- Ends a robot's front bumper bar, so that no sharp tube end meets a leg or a car door.
- It goes over the straight end of a 20 mm stainless tube. The tube ends 8 mm short of the cap's outer face, and at least 60 mm of it is straight.
- The robot's shell leaves 35 mm free round the tube's axis with the bumper pushed in.
- A collision can put 530 N on it, square to the tube, in the outer 25 mm.
- It must stay on through years of sun, rain and frost at -10 °C, while steel and cap expand differently.
- 100 needed a year.

For 100 pieces a year, a round cap is quickest turned from bar. I choose black ASA, which keeps its toughness in sunlight where ABS turns brittle.

The outer 25 mm is a knob of 33 mm diameter, because contact happens there; its edge is rounded by 5 mm. Behind it the cap narrows to 28 mm and runs on to 51 mm, so the tube sits 43 mm deep. That length gives the bond its area and keeps a sideways knock from levering the cap off.

The bore is 20.4 mm. The 0.2 mm all round is for an elastic adhesive, which takes up the different expansion of plastic and steel.

The wall is 6.3 mm in the knob and 3.8 mm in the neck. The 530 N is worst where the rounded edge begins, 5 mm from the outer face and 24.5 mm from the middle of the 43 mm seat. There it also tips the cap, and presses the plastic on the tube's end with about 530/(20 x 43) x (1 + 6 x 24.5/43) = 2.7 MPa, which is little.

The model, in CadQuery:

```python
"""Bumper cap. z = 0 at its outer end. Its bore leaves room for an elastic bond."""

import cadquery as cq

BUMPER_D = 20


def turned(profile):
    """A round piece about Z from its (diameter, z) corners."""
    return (
        cq.Workplane("XZ")
        .polyline([(d / 2, z) for d, z in profile])
        .close()
        .revolve(360, (0, 0, 0), (0, 1, 0))
    )


CAP_L, CAP_D, CAP_KNOB, CAP_NECK, CAP_FLOOR = 51, 33, 25, 28, 8

bore = BUMPER_D + 0.4
cap = (
    turned([
        (0, 0),
        (CAP_D, 0),
        (CAP_D, CAP_KNOB - 2.5),
        (CAP_NECK, CAP_KNOB),
        (CAP_NECK, CAP_L - 1),
        (CAP_NECK - 2, CAP_L),
        (bore + 2, CAP_L),
        (bore, CAP_L - 1),
        (bore, CAP_FLOOR),
        (0, CAP_FLOOR),
    ])
    .faces("<Z")
    .edges("%CIRCLE")
    .fillet(5)
)

result = cap
```
